A weeding tool hangs from an upright plate under a robot's frame, and the soil drags it rearward. This brace stops the plate from swinging. It serves the left side; a mirrored one serves the right. Two left-hand pieces a year.

Zero is the corner where the plate's front face meets the frame's underside; x forward, z up.
- Plate: M5 threads at z = −30, −90 and −150. The plate ends at z = −170.
- Frame: two cross members, each 40 mm wide, with M6 slots in their undersides at x = 20 and 160.
- All fixings lie 146 mm left of the robot's middle. The plate's edge is at 172 mm, where other parts begin.

With the tool at the near end of its sideways travel, this brace resists 79 Nm that tries to open the corner. Dusty and damp; tools reach it from the front and below.

A triangle is the stiff answer to an opening corner. I cut a web from 4 mm 5052 sheet and fold two flanges from it, one for the plate and one for the frame. That makes one piece with no weld.

The frame flange runs 180 mm forward to catch both cross members. Their screws are 140 mm apart, so 79 Nm pulls on the front one with about 560 N, easy for an M6 in a slot. Using only the nearer member would leave its slot to take the whole twist.

The other flange runs down to z = −168, just inside the plate's end, and spreads the pull over three M5 screws. The web stands at 168 mm, inside the plate's edge, with the flanges turned toward the robot's middle. Its long edge slopes, since the outer corner would carry little.

The model, in FreeCAD:

```python
"""Slide brace."""

import math

import FreeCAD as App
import Part
from FreeCAD import Vector

X, Y, Z = Vector(1, 0, 0), Vector(0, 1, 0), Vector(0, 0, 1)
CLEAR = {3: 3.4, 4: 4.5, 5: 5.5, 6: 6.6, 8: 9, 10: 11, 12: 13}  # clearance holes, ISO 273
THICK_SHEET = 4
THICK_R = 5
DECK_Z = 570
PROFILE = 40
RAIL_Z = DECK_Z - PROFILE / 2
CROSS_X = (130, -10, -290)
CAMERA_CROSS, TOOL_CROSS = CROSS_X[:2]
SLIDE_Z = (360, 568)
BRACE_Y, BRACE_BOLT_Y, BRACE_BOLT_Z = 168, 146, (380, 440, 500)


def pins(points, way, d, length):
    return [Part.makeCylinder(d / 2, length, p, way) for p in points]


def slab(corners, thickness):
    points = [Vector(x, 0, z) for x, z in corners]
    outline = Part.Face(Part.makePolygon(points + points[:1]))
    return outline.extrude(Y * -thickness)


def flange(start, end, out, up, t, r, width):
    """Sheet that leaves the edge start-end of its upper face along out, bends 90 degrees toward up with inside radius r, and goes on flat for width."""
    centre = start + up * r
    middle = (out - up) * math.sqrt(0.5)
    low, inner, outer = start - up * t, centre + out * r, centre + out * (r + t)
    inner_end, outer_end = inner + up * width, outer + up * width
    section = Part.Wire([
        Part.LineSegment(low, start).toShape(),
        Part.Arc(start, centre + middle * r, inner).toShape(),
        Part.LineSegment(inner, inner_end).toShape(),
        Part.LineSegment(inner_end, outer_end).toShape(),
        Part.LineSegment(outer_end, outer).toShape(),
        Part.Arc(outer, centre + middle * (r + t), low).toShape(),
    ])
    return Part.Face(section).extrude(end - start)


def make_slide_brace():
    """Carries the soil's pull on the blade into two cross members. About the corner of the plate's front face and the frame's underside; y = 0 is the web's outer face, 168 mm left of the robot's middle."""
    t, turn, under = THICK_SHEET, THICK_SHEET + THICK_R, RAIL_Z - PROFILE / 2
    reach, drop, width = CAMERA_CROSS - TOOL_CROSS + PROFILE, under - SLIDE_Z[0] - 2, BRACE_Y - BRACE_BOLT_Y + 14 - turn
    web = slab([(turn, -turn), (reach, -turn), (reach, -30), (30, -drop), (turn, -drop)], t)
    part = web.multiFuse([
        flange(Vector(turn, -t, -drop), Vector(turn, -t, -turn - 2), X * -1, Y * -1, t, THICK_R, width),
        flange(Vector(turn + 2, -t, -turn), Vector(reach, -t, -turn), Z, Y * -1, t, THICK_R, width),
    ]).removeSplitter()
    holes = pins([Vector(0, BRACE_BOLT_Y - BRACE_Y, z - under) for z in BRACE_BOLT_Z], X, CLEAR[5], t)
    holes += pins([Vector(x - TOOL_CROSS + PROFILE / 2, BRACE_BOLT_Y - BRACE_Y, 0) for x in CROSS_X[:2]], Z * -1, CLEAR[6], t)
    return part.cut(holes)


result = make_slide_brace()
Part.show(result)
```
